- Carries the electronics in an underwater vehicle's hull and passes their heat to the hull tube, which the sea cools.
- The tube's bore is 96 mm H8 over 148 mm of length. Thermal grease goes between.
- Datum: mid-length of the tube, on a flat plane 30 mm below its axis. The electronics stand on this plane. x is forward, y sideways.
- Power converter, 111 x 40 mm, centred on x 8, giving off about 60 W: M3 at (−30, 14) and (46, −14).
- Board standoffs, M3: x −26 and 56, y ±24.
- Fuse holder and power socket, M3: (−56, −22) and (−56, 24).
- Bracket to the end cap, M3: (−68, 0) and (−60, 0).
- Screws and studs enter up to 6.1 mm. Rubber buffers press the part down with 80 N.
- 100 a year.

Heat has to go from a flat converter into a round tube, so the part is a solid segment: flat on top, round below. 6061-T6 conducts well and mills easily. The flat side and its ten threads are cut first, then the back with a ball mill.

The back's radius is 47.98 mm in a bore of 48 mm, so the grease film stays thin. The segment is 140 mm long and 64 mm wide, which takes in every screw. It is 18 mm thick in the middle. There, 60 W under the converter costs 60 × 0.018 / (167 × 0.0044) = 1.5 K.

Toward the edges the segment thins to 5.8 mm. The standoffs at y ±24 still have 11.5 mm. With M3 threads 7.5 mm deep and drilled to 8.5 mm, at least 1.9 mm of metal is left, measured square to the round back, and no hole breaks through into the grease.

CAD program (build123d, mm):

```python
"""Heat spreader. Lies in thermal grease on the tube's 96 H8 bore; its flat top is z = 0."""

from build123d import *

PITCH = {2: 0.4, 2.5: 0.45, 3: 0.5, 4: 0.7, 5: 0.8, 6: 1, 8: 1.25}
UP = (0, 0, 1)
DOWN = (0, 0, -1)
STANDING = (Align.CENTER, Align.CENTER, Align.MIN)
HULL_R = 54
HULL_BORE_R = 48
SPREADER_X, SPREADER_L, SPREADER_W, SPREADER_DROP = -2, 140, 64, 30  # from the hull's middle
SPREADER_R = HULL_BORE_R - 0.02
CONVERTER_X = 8
CONVERTER_SCREWS = [(CONVERTER_X - 38, 14), (CONVERTER_X + 38, -14)]
STACK_AT = [(x, y) for x in (-26, 56) for y in (-24, 24)]
LINK_SCREW_X = (-68, -60)
FUSE_AT = (-56, -22)
INLET_AT = (-56, 24)


def place(at, z=UP, x=None):
    """A place whose z axis points that way."""
    return Location(Plane(at, x_dir=x, z_dir=z))


def drilled(at, into, d, depth):
    with Locations(place(at, into)):
        Cylinder(d / 2, depth, align=STANDING, mode=Mode.SUBTRACT)


def tapped(at, into, d, depth, pitch=None):
    """A blind thread, and the tap drill's hole two pitches beyond it."""
    pitch = pitch or PITCH[d]
    drilled(at, into, d, depth)
    drilled(at, into, round(d - pitch + 0.01, 1), depth + 2 * pitch)


with BuildPart() as spreader:
    with BuildSketch(Plane.YZ.offset(SPREADER_X)):
        with Locations((0, SPREADER_DROP)):
            Circle(SPREADER_R)
        Rectangle(SPREADER_W, HULL_R, align=(Align.CENTER, Align.MAX), mode=Mode.INTERSECT)
    extrude(amount=SPREADER_L / 2, both=True)
    for x, y in [*STACK_AT, *CONVERTER_SCREWS, FUSE_AT, INLET_AT, *[(x, 0) for x in LINK_SCREW_X]]:
        tapped((x, y, 0), DOWN, 3, 7.5)

result = spreader.part
```
